A drone's fin has two skins of 0.5 mm aluminium that meet along its leading edge. Butted edges that thin cannot be bonded to each other, so something inside must join them.

- The leading edge is straight and leans back 24.5 degrees.
- The outer nose radius, in a level section, is 3.1 mm at the foot and 2.8 mm at the top.
- A moulded fairing fills the nose up to a height of 347 mm, and a printed cap fills it from 655 mm. The part lies between them.
- It is bonded into one skin first; the other skin then closes over it.
- Load: 0.5 N/mm of shear from one skin to the other.
- Rain.
- 120 a year, two to an aircraft.

The inside of the nose is a narrow round channel, so a round tube fits it and offers each skin a bonding face. The tube lies along the slope, so the section square to the edge counts: there the nose radius at the top is 2.8 / cos 24.5° = 3.1 mm, or about 2.6 mm under the 0.5 mm skin. A 4 mm tube seats there with room for adhesive, while a 5 mm one would fill the bottom of the nose to within 0.1 mm, and a small error in the skins would keep it out.

I take 6061-T6 with a 0.5 mm wall. It is the skins' kind of metal, so it expands with them, and it weighs only about 5 g. If 2 mm of its width is bonded to each skin, 0.5 N/mm is 0.25 MPa in the adhesive.

Between fairing and cap there are 308 mm of height, or 338 mm along the sloping edge. I saw the tube to 332 mm, which leaves about 3 mm free at each end. Square ends will do.

CAD program (CadQuery, mm):

```python
"""Fin nose tube, drawn upright with its lower end on z = 0; in the fin it leans back, and the middle of that end is at a height of 350 mm."""

import cadquery as cq

NOSE_D, NOSE_WALL = 4, 0.5  # both skins are bonded to this tube along each leading edge
d = NOSE_D
wall = NOSE_WALL
length = 332

result = cq.Workplane("XY").circle(d / 2).circle(d / 2 - wall).extrude(length)
```
